We need 2,000 of these shafts a year; each carries the rollers of a tube pump's head. Measure from the middle of the rollers, forwards positive.

Two plates, 3 mm thick with 18.00 mm holes, have their inner faces at ±11 mm. Three axles join them, so in assembly each plate must turn freely until it finds the axles, and then lock. Ball bearings, 15 mm bore and 7 wide, have their inner faces at ±18.5; their inner rings are 19.2 across.

Behind, a motor coupling offers a slot 5 mm wide, from -30.5 to -38.5; the head is pulled off it forwards. In front, a second head may be added, whose 4.7 mm thick tang reaches in to +22. Without one, nothing may stand beyond +29.5. Torque is 1.9 N m at most, and the rollers push sideways with 150 N.

Locking plates that must first turn is the main problem. Each plate meets a 17.9 mm pilot, on which it turns freely. Once the axles are found, it is pressed onto a knurled seat, 18.04 mm across and 2.5 long, against a 22 mm collar that sets the plates 22 mm apart.

The shaft is turned from 303 bar, each half in a collet. Its journals are 15.01 mm, tight in the bearings, with shoulders at ±18.5.

The rear end is milled to a tang 4.7 mm thick and 8.5 long. Its tip at -37 stays 1.5 mm off the slot's floor. Torsion there is about 1,900 / (0.27 x 15 x 4.7²) = 21 MPa. Chamfers help it find the slot.

The front ends at +28.5, with a slot 5 mm wide and 8 deep that leaves the second head's tang 1.5 mm of end room.

CAD program (FreeCAD, mm):

```python
"""Rotor shaft."""

import FreeCAD as App
import Part
from FreeCAD import Vector

ROOM = 31
SHAFT_D, SHAFT_END, SLOT, SLOT_DEPTH, TANG, TANG_L = 15, 28.5, 5, 8, 4.7, 8.5
COLLAR_D = 22
SEAT_D = 18
SEAT_L = 2.5
TIGHT = 0.04
BEARING_IN = 3
ROLLER_L = 21
SHIM = 0.5
CHEEK_Z = ROLLER_L / 2 + SHIM
LEAD_IN = 0.8


def turned(profile):
    """A round piece from its (radius, z) corners."""
    points = [Vector(r, 0, z) for r, z in profile]
    face = Part.Face(Part.makePolygon(points + points[:1]))
    return face.revolve(Vector(0, 0, 0), Vector(0, 0, 1), 360)


def shaft_profile(end):
    """One half of the rotor shaft, from its end to the collar; the plate turns on a pilot until it has found the axles, and then bites the knurled seat."""
    journal, seat, shoulder = SHAFT_D / 2 + 0.005, (SEAT_D + TIGHT) / 2, ROOM / 2 + BEARING_IN
    pilot, knurl = SEAT_D / 2 - 0.05, CHEEK_Z + SEAT_L
    return [(journal - 0.5, end), (journal, end - 0.5), (journal, shoulder), (pilot - 0.3, shoulder), (pilot, shoulder - 0.3),
            (pilot, knurl + 0.3), (seat, knurl), (seat, CHEEK_Z), (COLLAR_D / 2, CHEEK_Z)]


tail = SHAFT_END + TANG_L
slotted = turned([(0, SHAFT_END), *shaft_profile(SHAFT_END)[:-1], (0, CHEEK_Z)])
tanged = turned([(0, CHEEK_Z), (COLLAR_D / 2, CHEEK_Z), *[(r, -z) for r, z in shaft_profile(tail)[::-1]], (0, -tail)])
tanged.rotate(Vector(0, 0, 0), Vector(0, 0, 1), 90)  # keeps the seam off the tang
shaft = slotted.fuse(tanged)

# takes the tang of a stacked head
shaft = shaft.cut(Part.makeBox(COLLAR_D, SLOT, SLOT_DEPTH, Vector(-COLLAR_D / 2, -SLOT / 2, SHAFT_END - SLOT_DEPTH)))

for y in (TANG / 2, -TANG / 2 - SHAFT_D):
    shaft = shaft.cut(Part.makeBox(COLLAR_D, SHAFT_D, TANG_L, Vector(-COLLAR_D / 2, y, -tail)))

for y in (TANG / 2, -TANG / 2):  # the tang's lead-in
    corners = [(y + LEAD_IN, -tail), (y, -tail + LEAD_IN), (y - LEAD_IN, -tail), (y, -tail - LEAD_IN), (y + LEAD_IN, -tail)]
    diamond = Part.Face(Part.makePolygon([Vector(-SHAFT_D, v, z) for v, z in corners]))
    shaft = shaft.cut(diamond.extrude(Vector(2 * SHAFT_D, 0, 0)))

result = shaft
Part.show(result)
```
